This link joins the shoulder and elbow of a hanging robot arm; 50 a year. Shoulder axis: z. Elbow axis: parallel, at x = 770.

Reducer outputs carry it: shoulder z = 175, Ø150, twelve M12 on Ø116; elbow z = 128, Ø110, nine M10 on Ø84. Both have a 40 H7 centre bore, open to the reducer's grease, which a 60 × 2 O-ring seals against the link. Crash stops hit it at z 125–145, radius 153, 110 kN, on faces 60 apart about −15° (bending mid-link: 11 kN·m); and round the elbow at z 85–100, radius 118, 39 kN, faces 30 apart about 173.5°. The forearm folds past below z = 99.

A 22 mm cable runs inside from axis to axis, under covers with six M5 on Ø184 at z = 249 and Ø140 at z = 202. A hose guide needs M8 near x 300, y −40, facing +z. Our machining centre takes 700 mm; the longer router can't bore to fit.

A hollow link over a metre long, 50 a year, suits a sand casting in A356 round one core; the core also makes the cable's way.

Between the hubs the underside lies at z = 150 by the shoulder, 5 mm over the stops, and falls to about 114 by the elbow, still above the forearm's 99. At its waist the link is 120 × 83 mm with 9 mm walls. As a box that has a section modulus of 103 cm³, but the rounded corners and the draft leave about 80, so 11 kN·m gives about 137 MPa. A356-T6 yields near 165 MPa, 1.2 times as much.

The router can't bore the hubs to fit the outputs, so their recesses have 0.3 mm of room a side. Instead each hub has a 25 H7 hole for a turned spigot that enters the reducer's 40 mm bore. Both holes are reamed in one jig, which sets the 770 mm. Cast lugs meet the stops. The shoulder's is 60 mm wide there; the draft leaves the elbow's 28 of its 30 mm, so that joint runs half a degree further before it is stopped. That lug must be drawn 2 mm wider, which makes it 30 mm at the stops.

The model, in FreeCAD:

```python
"""Upper arm."""

import math

import FreeCAD as App
import Part
from FreeCAD import Vector


class Holes:
    def __init__(self, face, spots, d, depth, kind="drill", sink=None):
        self.face, self.spots, self.d, self.depth, self.kind, self.sink = face, spots, d, depth, kind, sink


class Reducer:
    def __init__(self, od, rise, out_d, out_pcd, out_n, out_screw):
        self.od, self.rise = od, rise
        self.out_d, self.out_pcd, self.out_n, self.out_screw = out_d, out_pcd, out_n, out_screw


WAYS = {"-Y": (0, -1, 0), "+Y": (0, 1, 0), "+Z": (0, 0, 1), "-Z": (0, 0, -1)}
CENTRE = [(0, 0)]


def facing(way, x=0, y=0, z=0):
    """The placement at a point that looks along an axis."""
    return App.Placement(Vector(x, y, z), App.Rotation(Vector(0, 0, 1), Vector(*WAYS[way])))


def polar(r, angle, x=0, y=0):
    return x + r * math.cos(math.radians(angle)), y + r * math.sin(math.radians(angle))


def circle_of(pcd, n, start=0):
    return [polar(pcd / 2, start + 360 * k / n) for k in range(n)]


PITCH = {3: 0.5, 4: 0.7, 5: 0.8, 6: 1, 8: 1.25, 10: 1.5, 12: 1.75, 16: 2, 20: 2.5}
TAP_DRILL = {3: 2.5, 4: 3.3, 5: 4.2, 6: 5, 8: 6.8, 10: 8.5, 12: 10.2, 16: 14, 20: 17.5}
CLEAR = {3: 3.4, 4: 4.5, 5: 5.5, 6: 6.6, 8: 9, 10: 11, 12: 13.5, 16: 18, 20: 22}
LEAD = 0.5  # lead-in of seats and spigots
EDGE_BREAK = 0.3  # cut edges that lie open to the hand are dressed to this chamfer at the bench, before welding and painting
DRAFT = 1.5  # of castings, degrees
STOCK = 2  # left on castings for machining
UPPER_ARM = 770
ELBOW_RANGE = (-150, 163)
SHOULDER_RV = Reducer(221, 50, 150, 116, 12, 12)
ELBOW_RV = Reducer(159, 43, 110, 84, 9, 10)
O_CORD = 2
O_SQUEEZED = 1.6
O_RINGS = {"Hub": (60, O_CORD)}  # bore, cord


def output_holes(unit, face, depth):
    return Holes(face, circle_of(unit.out_pcd, unit.out_n), CLEAR[unit.out_screw], depth)


def seat(face, d, depth, kind="bore"):
    return Holes(face, CENTRE, d, depth, kind)


def o_ring_recess(face, name):
    """The O-ring lies against its wall, and the face that closes it squeezes the cord by a fifth."""
    bore, cord = O_RINGS[name]
    return seat(face, bore + 2 * cord, cord * O_SQUEEZED / O_CORD, "mill")


def zero_hole(face):
    """Each axis has two, one in either link: the two pins of the mastering gauge enter them only at the axis's zero."""
    return Holes(face, CENTRE, 4, 6, "ream")


def earth_tap(face, x, y, depth=7):
    return Holes(face, [(x, y)], 5, depth, "tap")


SPOT_FACE = 4
SHOULDER_SEAT = 125
SHOULDER_LUG_ANGLE = -15
SHOULDER_LUG = (172, 60, 127)
ARM_MID, ARM_WALL = 178, 9
ARM_ROWS = [(-140, -140, 140, 150, 243, 4, ARM_MID), (70, -130, 114, 150, 241, 4, ARM_MID), (170, -112, 62, 150, 236, 3.5, ARM_MID),
            (290, -104, 28, 149, 230, 3.5, ARM_MID), (430, -100, 20, 138, 221, 3.5, ARM_MID), (570, -98, 42, 124, 211, 3.5, ARM_MID),
            (690, -97, 84, 114, 203, 4, ARM_MID), (866, -96, 96, 112, 200, 4, ARM_MID)]
ARM_ENDS = dict(start=140, end=96)
ELBOW_SEAT = 85
HUB_PILOT = 4


class Hub:
    """skirt_d and boss_d are outside diameters, opening an inside one."""

    def __init__(self, x, unit, seat, skirt_d, skirt_z, plate, top, boss_d, opening, cover_pcd):
        self.x, self.unit, self.seat, self.skirt_d, self.skirt_z = x, unit, seat, skirt_d, skirt_z
        self.plate, self.top, self.boss_d, self.opening, self.cover_pcd = plate, top, boss_d, opening, cover_pcd


SHOULDER_HUB = Hub(0, SHOULDER_RV, SHOULDER_SEAT + SHOULDER_RV.rise, 266, 128, 22, 249, 206, 166, 184)
ELBOW_HUB = Hub(UPPER_ARM, ELBOW_RV, ELBOW_SEAT + ELBOW_RV.rise, 188, 88, 20, 202, 160, 124, 140)
HUBS = (SHOULDER_HUB, ELBOW_HUB)
RIMS_FREE = (360, 280)  # degrees of each hub's rim
HUB_SPIGOT_D = 25
HUB_ROOM = 0.6
ARM_SEATS = [seat(facing("-Z", h.x, z=h.seat - HUB_PILOT), h.unit.out_d + HUB_ROOM, HUB_PILOT) for h in HUBS]
ARM_SPIGOT_HOLES = [Holes(facing("-Z", h.x, z=h.seat), CENTRE, HUB_SPIGOT_D, h.plate, "ream") for h in HUBS]
ARM_HUB_FACES = [seat(facing("+Z", h.x, z=h.seat + h.plate + STOCK), h.opening - 12, STOCK, "mill") for h in HUBS]
ARM_HUB_HOLES = [output_holes(h.unit, facing("+Z", h.x, z=h.seat + h.plate), h.plate) for h in HUBS]
ARM_RECESSES = [o_ring_recess(facing("-Z", h.x, z=h.seat), "Hub") for h in HUBS]
ARM_COVER_TAPS = [Holes(facing("+Z", h.x, z=h.top), circle_of(h.cover_pcd, 6), 5, 10, "tap") for h in HUBS]
ELBOW_LUG = (134, 30, 90)
ELBOW_LUG_ANGLE = 180 - sum(ELBOW_RANGE) / 2
ARM_EARTH_TAP = earth_tap(ARM_HUB_HOLES[0].face, 0, 28)
ARM_ZEROS = [zero_hole(facing("-Y", h.x, -h.skirt_d / 2 + 1, h.skirt_z + 11)) for h in HUBS]
ARM_CLAMP_TAPS = [Holes(face, CENTRE, 8, 22, "tap", (26, SPOT_FACE)) for face in (facing("+Y", 440, 30, ARM_MID), facing("+Z", 300, -40, 235))]  # the first, on the link's edge, is spare; the second, facing +z, holds the hose guide
ARM_TOOLING = Holes(facing("+Z", z=240), [(190, -62), (400, -62), (610, -30)], 6.6, 140)  # for the fixture, then plugged
ARM_HUB_TOOLING = [Holes(facing("+Z", h.x, z=h.top), circle_of(h.cover_pcd, 3, 90), ARM_TOOLING.d, h.top - h.seat + HUB_PILOT) for h in HUBS]  # each hub is screwed down on its rim while both seats are faced; then plugged


def spline(points, start, end):
    """The smooth cubic through points one unit of parameter apart, with the given derivatives at its ends."""
    last = len(points) - 1
    ahead = [(points[0] + start * (1 / 3), 0)]
    for k in range(1, last):
        a, c = 1 / 4 if k == 1 else 1 / 6, 1 / 4 if k == last - 1 else 1 / 6
        g, f = ahead[-1]
        w = 1 - a - c - a * f
        ahead.append(((points[k] - g * a) * (1 / w), c / w))
    poles = [points[-1], points[-1] - end * (1 / 3)]
    for g, f in reversed(ahead):
        poles.append(g - poles[-1] * f)
    poles.append(points[0])
    curve = Part.BSplineCurve()
    curve.buildFromPolesMultsKnots(poles[::-1], [4] + [1] * (last - 1) + [4], [float(k) for k in range(last + 1)], False, 3)
    return curve.toShape()


def section(x, y0, y1, z0, z1, n, mid, slope):
    """The outline across X at x: y0 to y1 wide at height mid, z0 to z1 high. n: 2 an ellipse, 3 full, 6 nearly square. Both halves lean in from mid by slope, the draft."""
    y, half, edges = (y0 + y1) / 2, (y1 - y0) / 2, []
    for high in (z1 - mid, z0 - mid):
        lean = min(slope * abs(high), 0.6 * half)
        turns = [k * math.pi / 400 for k in range(401)]
        rise = [abs(math.sin(t)) ** (2 / n) if 0 < k < 400 else 0 for k, t in enumerate(turns)]
        fine = [Vector(x, y + (half - lean * r) * math.copysign(abs(math.cos(t)) ** (2 / n), math.cos(t)), mid + high * r) for t, r in zip(turns, rise)]
        run = [0]
        for a, b in zip(fine, fine[1:]):
            run.append(run[-1] + (b - a).Length)
        points, i = [fine[0]], 0
        for k in range(1, 12):
            s = run[-1] * k / 12
            while run[i + 1] <= s:
                i += 1
            points.append(fine[i] + (fine[i + 1] - fine[i]) * ((s - run[i]) / (run[i + 1] - run[i])))
        points.append(fine[-1])
        ways = [Vector(0, -lean, way * high).normalize() * (run[-1] / 12) for way in (1, -1)]
        edges.append(spline(points, *ways))
    return Part.Wire(edges)


def rounded(s, depth):
    """Rows that close the end s over depth, round about z."""
    x, y0, y1, z0, z1, n, mid = s
    y, out = (y0 + y1) / 2, []
    for f in (0.12, 0.2, 0.3, 0.4, 0.5, 0.6, 0.7, 0.8, 0.87, 0.93, 0.97, 0.99, 1):
        fz = (1 - (1 - f * f) ** 2) ** 0.25
        out.append((x + depth * (1 - math.sqrt(1 - f * f)), y + (y0 - y) * f, y + (y1 - y) * f, mid + (z0 - mid) * fz, mid + (z1 - mid) * fz, n, mid))
    return out


def even(rows):
    """Rows at even steps, on curves that pass through the given ones and never overshoot them: a loft through uneven sections bulges."""
    steps = [math.hypot(b[0] - a[0], max(abs(v - u) for u, v in zip(a[1:5], b[1:5]))) for a, b in zip(rows, rows[1:])]
    rates = [[(v - u) / h for u, v in zip(a, b)] for a, b, h in zip(rows, rows[1:], steps)]
    slopes = [rates[0], *([2 * p * q / (p + q) if p * q > 0 else 0 for p, q in zip(a, b)] for a, b in zip(rates, rates[1:])), rates[-1]]
    out, count = [], min(max(round(sum(steps) / 15), 20), 40)
    for i in range(count):
        s, k = i * sum(steps) / (count - 1), 0
        while k < len(steps) - 1 and s > steps[k]:
            s, k = s - steps[k], k + 1
        t, h = s / steps[k], steps[k]
        out.append([(1 + 2 * t) * (1 - t) ** 2 * a + t * (1 - t) ** 2 * h * p + t * t * (3 - 2 * t) * b + t * t * (t - 1) * h * q for a, b, p, q in zip(rows[k], rows[k + 1], slopes[k], slopes[k + 1])])
    return out


def laid(rows, wall, start, end):
    def slope(k, i):
        a, b = rows[max(k - 1, 0)], rows[min(k + 1, len(rows) - 1)]
        return (b[i] - a[i]) / (b[0] - a[0])

    inner = [(r[0], *(r[i] + wall * math.hypot(1, slope(k, i)) * (1 if i % 2 else -1) for i in range(1, 5)), *r[5:]) for k, r in enumerate(rows)]
    for way, depth in ((1, start), (-1, end)):
        first, *rest = inner[::way]
        first = (first[0] + way * wall, *first[1:])
        inner = (rounded(first, way * max(depth - wall, 1)) + rest)[::way]
    return even(inner)


def body(rows, wall=0.0, start=0, end=0):
    """A smooth solid along X through rows (x, y0, y1, z0, z1, n, mid). start, end: the depths that close its ends. With wall: the room inside it."""
    rows = laid(rows, wall, start, end)
    near = [(rows[max(k - 1, 0)], rows[min(k + 1, len(rows) - 1)]) for k in range(len(rows))]
    steep = [min(math.hypot(1, max(abs(b[1] - a[1]), abs(b[2] - a[2])) / (b[0] - a[0])), 4) for a, b in near]
    return Part.makeLoft([section(*r, math.tan(math.radians(DRAFT)) * s) for r, s in zip(rows, steep)], True, False, False, 8)


def post(d, z0, z1, face, draft=0):
    """A round boss or hole from z0 to z1 over a face, d across at z0, narrowing by its draft."""
    far = d - 2 * abs(z1 - z0) * math.tan(math.radians(draft))
    base = Vector(0, 0, min(z0, z1))
    if draft:
        low, high = (d / 2, far / 2) if z1 > z0 else (far / 2, d / 2)
        solid = Part.makeCone(low, high, abs(z1 - z0), base)
    else:
        solid = Part.makeCylinder(d / 2, abs(z1 - z0), base)
    solid.Placement = face
    return solid


def rounded_rectangle(w, h, r, x, z):
    arcs = []
    for k, (i, j) in enumerate([(1, 1), (-1, 1), (-1, -1), (1, -1)]):
        arcs.append(Part.makeCircle(r, Vector(x + i * (w / 2 - r), j * (h / 2 - r), z), Vector(0, 0, 1), 90 * k, 90 * k + 90))
    edges = []
    for a, b in zip(arcs, arcs[1:] + arcs[:1]):
        edges += [a, Part.makeLine(a.valueAt(a.LastParameter), b.valueAt(b.FirstParameter))]
    return Part.Wire(edges)


def slab(w, h, r, z0, z1, face, x, draft):
    """A pad with round corners from z0 to z1 over a face, narrowing by its draft."""
    inset = abs(z1 - z0) * math.tan(math.radians(draft))
    solid = Part.makeLoft([rounded_rectangle(w, h, r, x, z0), rounded_rectangle(w - 2 * inset, h - 2 * inset, r - inset, x, z1)], True, True)
    solid.Placement = face
    return solid


def drill(part, *patterns):
    for holes in patterns:
        tools = [Part.makeCylinder(holes.d / 2, holes.depth, Vector(0, 0, -holes.depth))]
        if holes.kind == "tap":
            deep = holes.depth + 3 * PITCH[holes.d]  # the tap drill goes past the thread
            tools.append(Part.makeCylinder(TAP_DRILL[holes.d] / 2, deep, Vector(0, 0, -deep)))
        if holes.kind == "bore":
            tools.append(Part.makeCone(holes.d / 2, holes.d / 2 + LEAD, LEAD, Vector(0, 0, -LEAD)))
        if holes.sink:
            tools.append(Part.makeCylinder(holes.sink[0] / 2, holes.sink[1], Vector(0, 0, -holes.sink[1])))
        places = [holes.face * App.Placement(Vector(x, y, 0), App.Rotation()) for x, y in holes.spots]
        for tool in tools:
            part = part.cut([tool.transformed(place.toMatrix()) for place in places])
    return part


def upper_arm_skin():
    skin = body(ARM_ROWS, **ARM_ENDS)
    for hub, (reach, wide, low), angle in zip(HUBS, (SHOULDER_LUG, ELBOW_LUG), (SHOULDER_LUG_ANGLE, ELBOW_LUG_ANGLE)):
        face = App.Placement(Vector(hub.x, 0, 0), App.Rotation(Vector(0, 0, 1), angle))
        skin = skin.fuse(post(hub.skirt_d, ARM_MID - 4, hub.skirt_z, face, DRAFT))
        skin = skin.fuse(post(hub.boss_d, ARM_MID + 4, hub.top + STOCK, face, DRAFT))
        skin = skin.fuse(slab(reach - 60, wide + 2, 5, ARM_MID - 8, low, face, reach / 2 + 30, DRAFT))  # stop lug
        skin = skin.removeSplitter()
        skin = skin.cut(post(hub.unit.od + 10, min(hub.skirt_z, low), hub.seat - HUB_PILOT, face, DRAFT))
    for holes in ARM_CLAMP_TAPS:
        skin = skin.fuse(post(holes.sink[0] - 2, -holes.depth, -SPOT_FACE, holes.face))
    return skin.removeSplitter()


def upper_arm_room():
    """The cable way through the link."""
    room = body(ARM_ROWS, ARM_WALL, **ARM_ENDS)
    for hub in HUBS:
        face = facing("+Z", hub.x)
        room = room.cut(post(hub.unit.od + 27, 0, hub.seat + hub.plate - 10, face))
        room = room.cut(post(hub.opening + 8, 0, hub.seat + hub.plate + STOCK, face))
        room = room.cut(post(hub.boss_d - 8, hub.top - 16, hub.top, face))
        room = room.fuse(post(hub.opening, hub.seat + hub.plate + STOCK, hub.top + STOCK, face)).removeSplitter()
    for holes in ARM_CLAMP_TAPS:
        room = room.cut(post(holes.sink[0] - 2, -holes.depth, 0, holes.face))
    return room.removeSplitter()


arm = upper_arm_skin().cut(upper_arm_room())
for hub, free in zip(HUBS, RIMS_FREE):
    arm = arm.cut(post(hub.boss_d + 4, hub.top, hub.top + STOCK, facing("+Z", hub.x)))
    rim = hub.boss_d / 2 - (hub.top - ARM_MID - 4) * math.tan(math.radians(DRAFT))
    # the rim's edge is broken where it stands free of the link
    corners = [(rim - 2 * EDGE_BREAK, EDGE_BREAK), (rim + EDGE_BREAK, -2 * EDGE_BREAK), (rim + EDGE_BREAK, EDGE_BREAK)]
    profile = Part.Face(Part.makePolygon([Vector(hub.x + r, 0, hub.top + z) for r, z in corners + corners[:1]]))
    profile.rotate(Vector(hub.x, 0, 0), Vector(0, 0, 1), -free / 2)
    arm = arm.cut(profile.revolve(Vector(hub.x, 0, 0), Vector(0, 0, 1), free))
arm = drill(arm, *ARM_SEATS, *ARM_RECESSES, *ARM_HUB_FACES, *ARM_HUB_HOLES, *ARM_SPIGOT_HOLES, *ARM_COVER_TAPS, *ARM_CLAMP_TAPS, ARM_TOOLING, *ARM_HUB_TOOLING, ARM_EARTH_TAP, *ARM_ZEROS)

result = arm.removeSplitter()
Part.show(result)
```
